We need the upright that ties the lid of a bench-top glass vacuum bell to its steel base ring. Four stand round the glass, outside the vacuum, in room air.

Heights are from the ring's top face:
- Below 0: an M5 hole in the ring, tapped 8.4 mm deep and drilled 9.8 mm.
- 173.2 mm: top of a thin M6 stop nut, 3.2 mm high, which sets the lid's level.
- 173.2 to 178.9 mm: the lid, with a 6.6 mm hole.
- Above that: a 1.5 mm washer and an M6 nut 5.2 mm high.

The glass is 13 mm from the rod's axis. The compressed glass seals pull each rod with 0.58 kN. The top nut is tightened to 3 N m, which puts about 2.5 kN into the length between the two nuts. We build 50 bells, so 200 rods a year.

The rod has to stand square in the ring and carry two nuts at the lid. It is turned from 6.35 mm bright 304 bar.

The foot is M5, so the bar leaves a shoulder 0.68 mm wide that seats on the ring. An M6 foot would leave less than 0.2 mm. The foot is 7 mm long and ends clear of the hole's floor, so the shoulder always lands first. A 3.9 mm relief at the shoulder gives the thread its run-out. That is the weakest section under the seal load: 580 N / 11.9 mm² = 49 MPa.

The top M6 thread is 19 mm long. It starts 2 mm below the stop nut and ends 1.4 mm above the top nut. Between the nuts it sees 2,500 / 20.1 = 124 MPa, below 304's yield of about 205 MPa. Two nuts jammed on this thread drive the rod home, so it needs no flats or slot.

CAD program (OpenSCAD, mm):

```openscad
// Tie rod, foot down. Height 0 is the foot's lower end, 7 mm below the ring's top face.

$fn = 96;

EDGE = 0.5;
ROD_D = 6.35;
ROD_L = 194;
ROD_THREAD = 6;
ROD_PITCH = 1;
ROD_HEAD_L = 19;
FOOT_THREAD = 5;
FOOT_L = 7;
FOOT_RELIEF_D = 3.9;
RELIEF_W = 1.5;

HEAD_EDGE = 0.7 * ROD_PITCH;

// Half section: radius along x, height along y
rotate_extrude()
    polygon([
        [0, 0],
        // foot thread
        [FOOT_THREAD / 2 - EDGE, 0],
        [FOOT_THREAD / 2, EDGE],
        [FOOT_THREAD / 2, FOOT_L - RELIEF_W],
        // relief
        [FOOT_RELIEF_D / 2, FOOT_L - RELIEF_W],
        [FOOT_RELIEF_D / 2, FOOT_L],
        // rod
        [ROD_D / 2, FOOT_L],
        [ROD_D / 2, ROD_L - ROD_HEAD_L],
        // head thread
        [ROD_THREAD / 2, ROD_L - ROD_HEAD_L],
        [ROD_THREAD / 2, ROD_L - HEAD_EDGE],
        [ROD_THREAD / 2 - HEAD_EDGE, ROD_L],
        [0, ROD_L]
    ]);
```
